In a robot's gripper, a crank of 36 mm radius moves each jaw along a rail through a link, which is the part wanted here, 600 times a year. The jaw's pivot runs parallel to the rail, 24 mm beside the crank's axis, and travels from 27 to 71 mm along it, with up to 105 N on the jaw. Both pivots are 5 mm thick and run in plastic bushes, 7 mm across, with a flange of 11 x 1 mm and 4 mm of body; the crank's shoulder screw leaves 6 mm under its head for link and flange.

Length comes first. With the jaw fully open its pivot is √(71² + 24²) = 75 mm from the crank's axis, so a link of 39 mm would lie in line with the crank and lock. I take 42 mm, which leaves 3 mm. The link then never leans more than 17 degrees from the rail, and carries at most 105 / cos 17 = 110 N.

That is little: on a bar of 7.5 x 4.8 mm it gives 3 MPa. The sizes follow from the pivots instead. The eyes are 12 mm across, just over the bush's flange, and reamed to 7 mm. A thickness of 4.8 mm plus the 1 mm flange leaves 0.2 mm of play under the screw's head.

It is milled from 7075 plate, whose thin eye walls of 2.5 mm keep their grip on the pressed bushes. Fillets of 6 mm join bar and eyes.

CAD program (CadQuery, mm):

```python
"""Grip link."""

import cadquery as cq

BUSH_D = 7
LINK_T = 4.8
LINK_EYE = 12
LINK_W = 7.5
GRIP_LINK = 42

points = [(0, 0), (GRIP_LINK, 0)]

link = (
    cq.Workplane("XY")
    .pushPoints(points)
    .circle(LINK_EYE / 2)
    .extrude(LINK_T / 2, both=True)
    .union(cq.Workplane("XY").box(GRIP_LINK, LINK_W, LINK_T, centered=(False, True, True)))
)

# rounds each hollow corner, as a cutter leaves it
link = link.edges("|Z").filter(lambda e: abs(e.Center().y) > LINK_W / 4).fillet(6)

link = link.faces(">Z").workplane(origin=(0, 0, 0)).pushPoints(points).hole(BUSH_D)

result = link
```
